A rinse gun hangs on the flank of a floor scrubber, and an opening in the cover behind its head gives fingers room to grip it. This piece closes that opening from inside, so that neither water nor hands reach the machine. The opening is 60 mm wide and 72 mm high with 10 mm corners, in a flat 3 mm ABS wall that leans 6.5 degrees. The gun's head stands 6 mm off the outside of the wall. There is no load but a hand's push and splashes, and 400 pieces a year are needed.

The job is only to shut a hole, so a flat plate will do. Forming a pocket into the cover itself would need a loose piece in the tool, since a pocket in the flank lies across the way the cover leaves its mould, and would thin the wall at its corners.

I cut it from 1.5 mm ABS sheet by laser, with no tool. ABS also bonds well to the ABS cover. The plate measures 76 x 88 mm, so it laps the opening by 8 mm on each side, which gives a continuous band of adhesive that seals out water. Its corners are rounded to 10 mm.

Bonded to the inside, it lies one wall thickness back. With the 6 mm in front of the cover, that alone would leave about 9 mm behind the gun's head. This is too little, since a fingertip is 12 mm thick or more. So I ask the cover's designer for a 10 mm block under the clip that holds the gun. The head then stands 16 mm off the cover and about 19 mm off the plate, which lets fingers in behind it, and the plate can stay flat. A push from outside loads the bond in peel, but the lap runs all round and the force is small.

The model, in FreeCAD:

```python
"""Recess floor."""

import FreeCAD as App
import Part
from FreeCAD import Vector

TRIM_T = 1.5
GUN_RECESS = (60, 72, 10)
GUN_RECESS_LAP = 8


def make_recess_floor():
    """Is bonded behind the rear cover, as the floor of the recess for the rinse gun's head."""
    width = GUN_RECESS[0] + 2 * GUN_RECESS_LAP
    height = GUN_RECESS[1] + 2 * GUN_RECESS_LAP
    floor = Part.makeBox(width, height, TRIM_T, Vector(-width / 2, -height / 2, 0))
    corners = [e for e in floor.Edges if e.BoundBox.ZLength > TRIM_T / 2]
    return floor.makeFillet(GUN_RECESS[2], corners)


result = make_recess_floor()
Part.show(result)
```
